Belts and wheels run along the front of a column that rises and falls at 1 m/s. They need a guard against fingers and dirt.

- The column is 1,042 mm long and has a 12 mm thick end plate at each end. Each plate presents a front edge 85 mm wide and a side edge at right angles to it. Positions are from their shared corner.
- M4 threads in each plate: in the front edge at 16.5 and 70.5 mm, in the side edge at 14.5 and 42.5 mm.
- On the side away from that corner, belt clamps and a fixed holder work from 20 mm behind the front edge. That side must stay open there.
- On the corner's side, a moving bracket crosses 80 mm behind the front edge.
- The guard rides with the column, so weight counts.
- It must come off from the front.
- The machine runs inside the moulding cell's guard, which keeps people away from it.
- Two columns per machine, 400 guards a year.

The end plates are the only fixings, so the guard has to span 1,042 mm unsupported. Two folds along its length make it stiff enough in 1.5 mm DC01, laser-cut and powder-coated. It weighs about 1.9 kg; aluminium would be lighter, but I accept this for a sheet that takes knocks.

It is 1,066 mm long, covering both end plates, and 89 mm wide. The side wall is 56 mm deep. That covers both side threads and stops 26 mm short of the moving bracket. On the open side there is only a 12 mm lip, which stiffens the edge and ends 10 mm before the belt clamps. Fingers can still reach the belts through that side and past the edge of the side wall, so this guard does not replace the cell's: nobody may be inside while the column can move.

Eight 4.5 mm holes, four at each end, take the screws from the front and the side. With those out, the guard lifts straight forward. It is 86 mm wide inside, 1 mm wider than the end plates: at exactly their 85 mm it would bind, with nothing left for powder coat and bending tolerance.

The model, in CadQuery:

```python
"""Stage cover: the guard on the column. Its front faces -y, and z runs along the column from mid-length.
The end plates' shared corner lies at x = -86.5, y = -104.5."""

import cadquery as cq


def grid(xs, ys):
    return [(x, y) for x in xs for y in ys]


def row(pitch, count, middle=0):
    return [middle + (k - (count - 1) / 2) * pitch for k in range(count)]


CLEAR = {3: 3.4, 4: 4.5, 5: 5.5, 6: 6.6, 8: 9, 10: 11, 12: 13.5, 20: 22}  # ISO 273 medium
THIN = 1.5
STAGE_L = 1042
STAGE_END_T = 12
STAGE_COVER_IN, STAGE_COVER_FRONT, STAGE_COVER_SIDE, STAGE_COVER_LIP = -88, -106, 56, 12
STAGE_COVER_SCREW_XS, STAGE_COVER_SCREW_YS = (-70, -16), (-90, -62)
STAGE_COVER_PLAY = 1  # between the lip and the end plates, for powder coat and bending tolerance

STAGE_COVER_SCREW_ZS = row(STAGE_L + STAGE_END_T, 2)

half = STAGE_L / 2 + STAGE_END_T
inner, outer = STAGE_COVER_IN + 2 * THIN, STAGE_COVER_PLAY - 2 * THIN
bend = STAGE_COVER_FRONT + 2 * THIN  # where the bends run out into the side and the lip

cover = (
    cq.Workplane("XY")
    .moveTo(STAGE_COVER_IN, STAGE_COVER_FRONT + STAGE_COVER_SIDE)
    .lineTo(STAGE_COVER_IN, bend)
    .tangentArcPoint((inner, STAGE_COVER_FRONT), relative=False)
    .lineTo(outer, STAGE_COVER_FRONT)
    .tangentArcPoint((STAGE_COVER_PLAY, bend), relative=False)
    .lineTo(STAGE_COVER_PLAY, STAGE_COVER_FRONT + STAGE_COVER_LIP)
    .lineTo(STAGE_COVER_PLAY - THIN, STAGE_COVER_FRONT + STAGE_COVER_LIP)
    .lineTo(STAGE_COVER_PLAY - THIN, bend)
    .tangentArcPoint((outer, STAGE_COVER_FRONT + THIN), relative=False)
    .lineTo(inner, STAGE_COVER_FRONT + THIN)
    .tangentArcPoint((STAGE_COVER_IN + THIN, bend), relative=False)
    .lineTo(STAGE_COVER_IN + THIN, STAGE_COVER_FRONT + STAGE_COVER_SIDE)
    .close()
    .extrude(half, both=True)
)

front_holes = (
    cq.Workplane("XZ", origin=(0, STAGE_COVER_FRONT, 0))
    .pushPoints(grid(STAGE_COVER_SCREW_XS, STAGE_COVER_SCREW_ZS))
    .circle(CLEAR[4] / 2)
    .extrude(-THIN)
)
side_holes = (
    cq.Workplane("YZ", origin=(STAGE_COVER_IN, 0, 0))
    .pushPoints(grid(STAGE_COVER_SCREW_YS, STAGE_COVER_SCREW_ZS))
    .circle(CLEAR[4] / 2)
    .extrude(THIN)
)

result = cover.cut(front_holes).cut(side_holes)
```
